Design the drive-end shield of a 12.2 kg servo motor. The whole motor hangs from it. Datum: the mounting face, distances rearward.

- Machine: flange 100 mm square, spigot 95 j6 × 3 mm forward, four 9 mm holes on a 115 mm circle at 45°, M8 screws entered from behind.
- Shaft: 20 mm, with a 20 × 30 × 5 mm lip seal ahead of the bearing. Between them a circlip, 28.4 mm across its lugs, turns with the shaft from 10.8 to 12 mm.
- Bearing: 47 mm outside, from 12 to 26 mm. It carries 770 N radially and 130 N axially.
- Clamp ring behind the bearing: 68 mm across, 8 mm thick, front face at 23.5 mm, drawn forward by three M4 × 25 screws on a 58 mm circle at 30°, 150° and 270°. Its 8 mm tab points down to radius 39.5 mm and must be guided.
- Frame tube: face at 45 mm, bore 91 mm and 14 mm deep, M5 threads on the 115 mm circle at 45°.
- Winding: starts at 54 mm, radius 31 to 43.5 mm.

Coolant splashes the front. 4,000 a year.

Pockets are needed on all four corners, behind the flange. A die with four slides forms them directly, so this is an A380 die casting, turned from both ends.

The flange is 8 mm thick and the rear plate 6 mm. Between them each corner pocket is 31 mm long at the screws. M8 screws enter there, and a driver reaches the M5 frame screws through the 9 mm flange holes.

A recess in the front keeps the web near 3.5 mm instead of a solid block. Its raised middle carries the clamp screws, whose heads sit behind the mounting face. Each screw gets a spot face and a small O-ring counterbore, because it passes the main seal.

The bearing seat ends at 23.3 mm, 0.2 mm short of the clamp ring, so the screws load the bearing and not the hub. Two ribs 8.2 mm apart at their root lead the ring's tab to its screws.

The rear register is 90.96 mm across and 7 mm long, with a groove 1.5 mm deep for a 2 mm O-ring.

CAD program (CadQuery, mm):

```python
"""Front shield."""

import math
import cadquery as cq

SIDE, BEVEL = 100, 8
HALF = SIDE / 2
FRONT_L = 45
STOCK, DRAFT, LEAD_IN, SLIP = 0.5, 2, 0.5, 0.04  # machining stock, die draft in degrees, chamfers, play of a register
CLEAR = {2.5: 2.9, 3: 3.4, 4: 4.5, 5: 5.5}  # ISO 273 clearance holes
LEAD_DEEP = 11  # of the cored holes that drills follow
REGISTER_L = 7
GROOVE_W = 2.8
GROOVE_DEEP = 1.5
GROOVE_AT = 2
SCREW_SEAL_DEEP = 0.8
RETAINER_SEAL_D = 6.3
FLANGE_T, FLANGE_R, BOLT_CIRCLE, BOLT_D, SPIGOT_D, SPIGOT_H = 8, 8, 115, 9, 95, 3
FRONT_PLATE_T, FRONT_ARM, FRONT_BARREL_R, FRONT_CONE_AT, FRONT_FLOOR_R = 6, 25.5, 45, 24, 47
FRONT_GROOVES = [(0, 5.6), (6.9, 4.2), (13, 4), (19, 4)]  # middle and width
FRONT_GROOVE_END = 3.5
RECESS_R, RECESS_DEEP, PLATEAU_R, PLATEAU_AT, BOSS_R, BOSS_AT, SHAFT_HOLE_D = 44.5, 18, 33, 8, 20.5, 2.5, 21
BULGE_R, BULGE_AT, EJECTOR_R, EJECTOR_D, EJECTOR_AT = 41, 5, 42, 6, 5
SEAT_CUTTER_D, BOLT_SEAT_D, SCREW_SEAT_D = 50, 18, 14  # spot faces: under the M8 bolts' washers to DIN 974-1, and under the corner screws
FRONT_ROOM_R, FRONT_WEB_T, FRONT_HUB_R, FRONT_CORING_R = 41.5, 3.5, 26.5, 30
HUB_CIRCLE, HUB_SCREW_TURN, HUB_BOSS_R = 58, 30, 4.5  # screws of the clamp ring, here called the retainer
HEAD_SEAT_D, HEAD_SEAT_DEEP = 8.5, 0.3  # spot faces under the retainer screws' heads, cut with the seats of their O-rings
HEAD_SEAT_AT = PLATEAU_AT + HEAD_SEAT_DEEP
FRONT_BEARING, FRONT_BEARING_AT = (20, 47, 14, 28.6), 12  # 6204: bore, outside, width, over the inner ring
SEAL_D, SEAL_W, SEAL_AT, RING_RELIEF_D = 30, 5, 5, 40  # DIN 3760 A 20 x 30 x 5
CLAMP_GAP = 0.2
RETAINER_SEAT = 2.5
TAB_W = 8
GUIDE_T = 4.4
GUIDE_R = 36.5
GUIDE_END = 48
RETAINER_AT = FRONT_BEARING_AT + FRONT_BEARING[2]
FRONT_REGISTER_D = 91


def tan(degrees):
    return math.tan(math.radians(degrees))


def polar(radius, degrees):
    return radius * math.cos(math.radians(degrees)), radius * math.sin(math.radians(degrees))


def circle_of(diameter, count, first):
    return [polar(diameter / 2, first + 360 * k / count) for k in range(count)]


CORNER_HOLES = circle_of(BOLT_CIRCLE, 4, 45)
HUB_HOLES = circle_of(HUB_CIRCLE, 3, HUB_SCREW_TURN)


def section(points):
    """A closed outline; a third number rounds that corner."""
    outline = [p[:2] for p in points]
    sketch = cq.Sketch().polygon(outline + outline[:1])
    for x, y, radius in (p for p in points if len(p) == 3):
        sketch = sketch.vertices(cq.selectors.NearestToPointSelector((x, y, 0))).fillet(radius).reset()
    return cq.Workplane("XZ").placeSketch(sketch)


def barrel_section(start, end, length):
    """Half a barrel that blends from one radius and z to another."""
    tangent = (0.5 * (end[0] - start[0]), end[1] - start[1])
    return (
        cq.Workplane("XZ")
        .moveTo(0, 0)
        .lineTo(start[0], 0)
        .lineTo(*start)
        .spline([end], tangents=[tangent, tangent], includeCurrent=True)
        .lineTo(end[0], length)
        .lineTo(0, length)
        .close()
    )


def pocket(plane, at, length, width, radius, depth, draft=DRAFT):
    """What a drafted core takes out, from the plane inward along its normal."""
    outline = cq.Sketch().push([at]).rect(length, width).reset().vertices().fillet(radius).reset()
    return cq.Workplane(plane).placeSketch(outline).extrude(depth, taper=draft)


# On the +x side, looking at the axis: x runs along the axis
SIDE_PLANE = cq.Plane(origin=(HALF + 0.1, 0, 0), xDir=(0, 0, 1), normal=(-1, 0, 0))


def post(radius, height):
    """A drafted boss that stands on z = 0; radius is its top's."""
    return cq.Workplane(obj=cq.Solid.makeCone(radius + height * tan(DRAFT), radius, height))


def cored_lead(drill, depth):
    """The tapered hole that the die leaves for a drill, down from z = 0."""
    top = drill / 2 - 0.15
    return cq.Workplane(obj=cq.Solid.makeCone(top - depth * tan(1.5), top, depth)).translate((0, 0, -depth))


def upside_down(body):
    return body.rotate((0, 0, 0), (1, 0, 0), 180)


def cylinders(points, z, diameter, height):
    return cq.Workplane("XY", origin=(0, 0, z)).pushPoints(points).circle(diameter / 2).extrude(height)


def register(diameter, face, way):
    """Radius and z of a turned register with its O-ring groove, from the joint face to the tip."""
    r, root = (diameter - SLIP) / 2, diameter / 2 - GROOVE_DEEP
    along = [(r, 0), (r, GROOVE_AT), (root, GROOVE_AT), (root, GROOVE_AT + GROOVE_W), (r, GROOVE_AT + GROOVE_W), (r, REGISTER_L - LEAD_IN), (r - LEAD_IN, REGISTER_L)]
    return [(radius, face + way * z) for radius, z in along]


FRONT_HUB_END = RETAINER_AT - RETAINER_SEAT - CLAMP_GAP
BOLT_CUTTER_R, SCREW_CUTTER_R = ((BOLT_CIRCLE + SEAT_CUTTER_D - seat) / 2 for seat in (BOLT_SEAT_D, SCREW_SEAT_D))
FRONT_BORE = [(FRONT_BEARING[1] / 2 + LEAD_IN, FRONT_HUB_END), (FRONT_BEARING[1] / 2, FRONT_HUB_END - LEAD_IN), (FRONT_BEARING[1] / 2, FRONT_BEARING_AT),
              (RING_RELIEF_D / 2, FRONT_BEARING_AT), (RING_RELIEF_D / 2, SEAL_AT + SEAL_W + LEAD_IN), (SEAL_D / 2 + LEAD_IN, SEAL_AT + SEAL_W + LEAD_IN),
              (SEAL_D / 2, SEAL_AT + SEAL_W), (SEAL_D / 2, SEAL_AT), (SHAFT_HOLE_D / 2, SEAL_AT), (SHAFT_HOLE_D / 2, BOSS_AT - 1)]
SPIGOT = [(SPIGOT_D / 2, 0), (SPIGOT_D / 2, LEAD_IN - SPIGOT_H), (SPIGOT_D / 2 - LEAD_IN, -SPIGOT_H)]


def cast_front_shield():
    front, back, web, plate = -SPIGOT_H - STOCK, FRONT_L + REGISTER_L + STOCK, RECESS_DEEP + FRONT_WEB_T, FRONT_L - FRONT_PLATE_T

    corner = (
        pocket(SIDE_PLANE, ((FLANGE_T + plate) / 2, FRONT_ARM + HALF / 2), plate - FLANGE_T - STOCK, HALF, 2.5, HALF + 0.1 - FRONT_ARM)
        .faces("<X").edges().fillet(1.2)
        .cut(barrel_section((FRONT_BARREL_R, FRONT_CONE_AT), (HALF, plate), FRONT_L).revolve())
    )

    grooves = cq.Workplane("XY")
    for middle, width in FRONT_GROOVES:
        for y in {middle, -middle}:
            grooves = grooves.union(pocket(SIDE_PLANE, (FRONT_L / 2, y), FRONT_L - 2 * FRONT_GROOVE_END, width, 1, 9, draft=3))
    grooves = grooves.cut(cq.Workplane("XY").circle(FRONT_FLOOR_R).extrude(FRONT_L).rotate((0, 0, 0), (0, 0, 1), 45))

    recess = section([(0, front), (RECESS_R, front), (RECESS_R - 1, RECESS_DEEP, 2), (PLATEAU_R + 0.5, RECESS_DEEP, 1.5), (PLATEAU_R, PLATEAU_AT, 1),
                      (BOSS_R + 0.3, PLATEAU_AT, 0.8), (BOSS_R, BOSS_AT, 0.5), (0, BOSS_AT)]).revolve()
    bulge = section([(RECESS_R + 1, BULGE_AT - 2), (BULGE_R + 0.4, BULGE_AT + 2, 4), (BULGE_R, web), (RECESS_R + 1, web)]).extrude(18, both=True)
    for turn in range(45, 360, 90):  # the corner pockets bulge into the recess
        recess = recess.cut(bulge.rotate((0, 0, 0), (0, 0, 1), turn))
    ejector = upside_down(post(EJECTOR_D / 2, web - EJECTOR_AT))
    for x, y in circle_of(2 * EJECTOR_R, 3, 90):
        recess = recess.cut(ejector.translate((x, y, web)))

    seat, hub_end, floor = FRONT_BEARING[1] / 2 - STOCK, FRONT_HUB_END + STOCK, PLATEAU_AT + FRONT_WEB_T
    room = section([(0, back), (FRONT_ROOM_R, back), (FRONT_ROOM_R - 1.1, web, 2), (FRONT_CORING_R + 0.3, web, 1), (FRONT_CORING_R, floor, 1),
                    (FRONT_HUB_R + 0.5, floor, 1), (FRONT_HUB_R, hub_end), (seat + 0.25, hub_end),
                    (seat - 0.3, FRONT_BEARING_AT + STOCK, 1), (SEAL_D / 2 - 0.3, FRONT_BEARING_AT + STOCK), (SEAL_D / 2 - 0.7, SEAL_AT + STOCK, 1),
                    (SHAFT_HOLE_D / 2 - 0.4, SEAL_AT + STOCK), (SHAFT_HOLE_D / 2 - 0.7, BOSS_AT), (0, BOSS_AT)]).revolve()
    for x, y in HUB_HOLES:
        room = room.cut(post(HUB_BOSS_R, hub_end - PLATEAU_AT).translate((x, y, PLATEAU_AT)))
    guide_plane = cq.Plane(origin=(0, 0, web - 1), xDir=(1, 0, 0), normal=(0, 0, 1))
    for side in (1, -1):  # the ribs that guide the retainer's tab
        room = room.cut(pocket(guide_plane, (side * (TAB_W + GUIDE_T + 0.2) / 2, -GUIDE_R - 3.5), GUIDE_T, 7, 1.5, GUIDE_END - web + 1))

    flange = cq.Workplane("XY", origin=(0, 0, -STOCK)).rect(SIDE, SIDE).extrude(FLANGE_T + 4).edges("|Z").fillet(FLANGE_R)
    body = cq.Workplane("XY", origin=(0, 0, FLANGE_T)).rect(SIDE, SIDE).extrude(FRONT_L + STOCK - FLANGE_T).edges("|Z").chamfer(BEVEL)
    core = section([(0, front), (SPIGOT_D / 2 + 0.4, front), (SPIGOT_D / 2 + 0.6, 0), (FRONT_REGISTER_D / 2 + 0.7, FRONT_L), (FRONT_REGISTER_D / 2 + 0.4, back), (0, back)]).revolve()
    shield = flange.union(body).union(core)
    for tool in (corner, corner.mirror("XZ"), corner.rotate((0, 0, 0), (0, 0, 1), 180), corner.mirror("YZ")):
        shield = shield.cut(tool)
    for turn in range(0, 360, 90):
        shield = shield.cut(grooves.rotate((0, 0, 0), (0, 0, 1), turn))
    shield = shield.cut(recess).cut(room)
    for x, y in HUB_HOLES:
        shield = shield.cut(cored_lead(CLEAR[4], LEAD_DEEP - RETAINER_SEAT).translate((x, y, hub_end)))
        shield = shield.cut(upside_down(cored_lead(CLEAR[4], 5)).translate((x, y, PLATEAU_AT)))
    for x, y in CORNER_HOLES:
        shield = shield.cut(upside_down(cored_lead(BOLT_D, FLANGE_T - 1)).translate((x, y, -STOCK)))
    return shield


tip, plate = FRONT_L + REGISTER_L, FRONT_L - FRONT_PLATE_T
shield = (
    cast_front_shield()
    .cut(section([(SIDE, 0), *SPIGOT, (PLATEAU_R, -SPIGOT_H), (PLATEAU_R, -9), (SIDE, -9)]).revolve())
    .cut(section([(SIDE, FRONT_L), *register(FRONT_REGISTER_D, FRONT_L, 1), (PLATEAU_R, tip), (PLATEAU_R, tip + 2), (SIDE, tip + 2)]).revolve())
    .cut(section([(0, tip), (PLATEAU_R + 2, tip), (PLATEAU_R + 2, FRONT_HUB_END), *FRONT_BORE, (0, BOSS_AT - 1)]).revolve())
    .cut(cylinders(circle_of(2 * BOLT_CUTTER_R, 4, 45), FLANGE_T, SEAT_CUTTER_D, FLANGE_T))
    .cut(cylinders(circle_of(2 * SCREW_CUTTER_R, 4, 45), plate, SEAT_CUTTER_D, -FLANGE_T))
    .cut(cylinders(CORNER_HOLES, 0, BOLT_D, FLANGE_T))
    .cut(cylinders(CORNER_HOLES, 0, CLEAR[5], FRONT_L))
    .cut(cylinders(HUB_HOLES, HEAD_SEAT_AT, HEAD_SEAT_D, -STOCK))
    .cut(cylinders(HUB_HOLES, HEAD_SEAT_AT, CLEAR[4], FRONT_L))
    .cut(cylinders(HUB_HOLES, HEAD_SEAT_AT, RETAINER_SEAL_D, SCREW_SEAL_DEEP))
)

result = shield
```
